- Clamps the magnet carrier of a vacuum pump's upper bearing down on its shim, inside a hub in the pump's inlet.
- Heights are from the carrier's top face, which is 34 mm across with a 13 mm bore.
- Hub: aluminium, threaded M36 × 1 from −1.6 to 6.4 mm. A flat cap closes it at 6.4.
- The magnets push the carrier up with about 280 N. The nearest magnet lies 20 mm below the carrier's top.
- It is reached only from above, and comes out whenever the safety bearing under the carrier is changed.
- High vacuum with process gas; no grease.
- One per pump, 600 pumps a year.

With only its top face in reach, the ring cannot have spanner flats. Two 4 mm holes, 24 mm apart, take a pin spanner instead.

It is turned from stainless 304, which needs no coating in vacuum and is barely magnetic, so it hardly disturbs the magnets 20 mm below. It also runs in an aluminium thread, where an aluminium ring would be more likely to seize without grease.

The ring is 6 mm high and so stays 0.4 mm under the cap. Chamfers of 0.8 mm help the fine thread to start and leave 4.4 mm of full thread. That is ample: 280 N / (0.5 × π × 35.4 × 4.4 mm²) = 1.1 MPa of shear. The 13 mm bore continues the carrier's own.

The part in CadQuery (millimetres):

```python
"""Lock ring."""

import cadquery as cq

M36F_D = 36
LOCK_RING_H = 6
KEY_HOLES = [(0, -12), (0, 12)]

ring = (
    cq.Workplane("XY")
    .circle(M36F_D / 2)
    .extrude(LOCK_RING_H)
    .edges("%CIRCLE")
    .chamfer(0.8)
    .faces(">Z")
    .workplane(origin=(0, 0, LOCK_RING_H))
    .hole(2 * 6.5)
    .pushPoints(KEY_HOLES)
    .hole(4)
)

result = ring
```
